The frame of our micro robot's wing is a single 0.08 mm sheet, which is too weak near the body. Design a reinforcement to bond on top of it, one for each wing and 40 a year.

From the pitch axis at the wing's inner end:
- The spar is 0.22 mm wide. Its front edge runs straight, 0.65 mm ahead of the axis, from 1.7 to 8.7 mm outboard, and then bows back.
- A cranked leg about 0.28 mm wide joins the spar to a root pad, which starts 0.3 mm behind the axis. The hinge is bonded on top of your part there.
- The pad has a sighting hole of 0.18 mm, 0.5 mm outboard and 0.525 mm behind the axis, which must stay open.
- A vein branches off the spar at 7.7 mm and twists it.

The air's peak force is 2.2 mN, 9.5 mm outboard, square to the wing. Mass far out slows the wingbeat, so spend it near the root.

Where the spar begins, 1.9 mm out, the moment is 2.2 mN × 7.6 mm = 0.017 N mm. The 0.08 mm frame alone would see 71 MPa of its 100 MPa at every beat. Stress falls with the square of thickness, so a second ply of 0.16 mm phenolic laminate brings the bonded section to 0.24 mm and about 8 MPa.

The doubler covers the whole root and the cranked leg, because the moment passes through both on its way to the hinge. Along the spar it keeps the straight front edge, while its rear edge slopes in: 0.22 mm wide at the start, 0.08 mm at the end. The moment falls toward the tip, and mass there costs most inertia.

It ends at 8.7 mm, where the spar starts to bow. That is 1 mm past the vein's branch, so the vein's twist also meets the thicker section.

It is one laser cut, with the sighting hole first and rounded inside corners.

CAD program (CadQuery, mm):

```python
"""Root doubler. Second ply on the root and the straight part of the spar; it takes the flapping moment and the outer vein's twist."""

import math

import cadquery as cq

FRAME_T = 0.16
DOUBLER_T = FRAME_T
CORNER_R = 0.09  # inside corners, a little over half the kerf
HINGE_LAP = 0.3  # from the axis to each edge of the film
FORK_W = 1.0
FORK_L = 0.65
NOTCH_W, NOTCH_L = 0.25, 0.25
LEADING_Y = 0.65
SPAR_W = 0.22
SPAR_KNEE = (1.7, LEADING_Y)
SPAR_CROOK = (1.9, LEADING_Y - SPAR_W)
SPAR_BOW_X = 8.7
DOUBLER_END_W = 0.08  # it tapers out where the spar starts to bow, past the outer vein
ROOT_PAD = (0.85, -HINGE_LAP)
ROOT_THROAT = (1.1, -0.55)
ROOT_TOE, ROOT_HEEL = (0, -0.8), (1.0, -1.4)
ROOT_OUTLINE = (SPAR_KNEE, ROOT_THROAT, (ROOT_PAD[0], ROOT_THROAT[1]), ROOT_PAD, (0, ROOT_PAD[1]), ROOT_TOE, ROOT_HEEL, SPAR_CROOK)
ROOT_HOLE = (FORK_W / 2, NOTCH_L - NOTCH_W / 2 - FORK_L)

# The corners of the outline that point into it.
INSIDE_CORNERS = (ROOT_THROAT, (ROOT_PAD[0], ROOT_THROAT[1]), SPAR_CROOK)


def at_inside_corner(edge):
    center = edge.Center()
    return any(math.dist((center.x, center.y), corner) < 1e-4 for corner in INSIDE_CORNERS)


doubler = (
    cq.Workplane("XY")
    .polyline([(SPAR_BOW_X, LEADING_Y), *ROOT_OUTLINE, (SPAR_BOW_X, LEADING_Y - DOUBLER_END_W)])
    .close()
    .extrude(DOUBLER_T)
    .edges("|Z")
    .filter(at_inside_corner)
    .fillet(CORNER_R)
)
doubler = doubler.cut(cq.Workplane("XY").center(*ROOT_HOLE).circle(CORNER_R).extrude(DOUBLER_T))

result = doubler
```
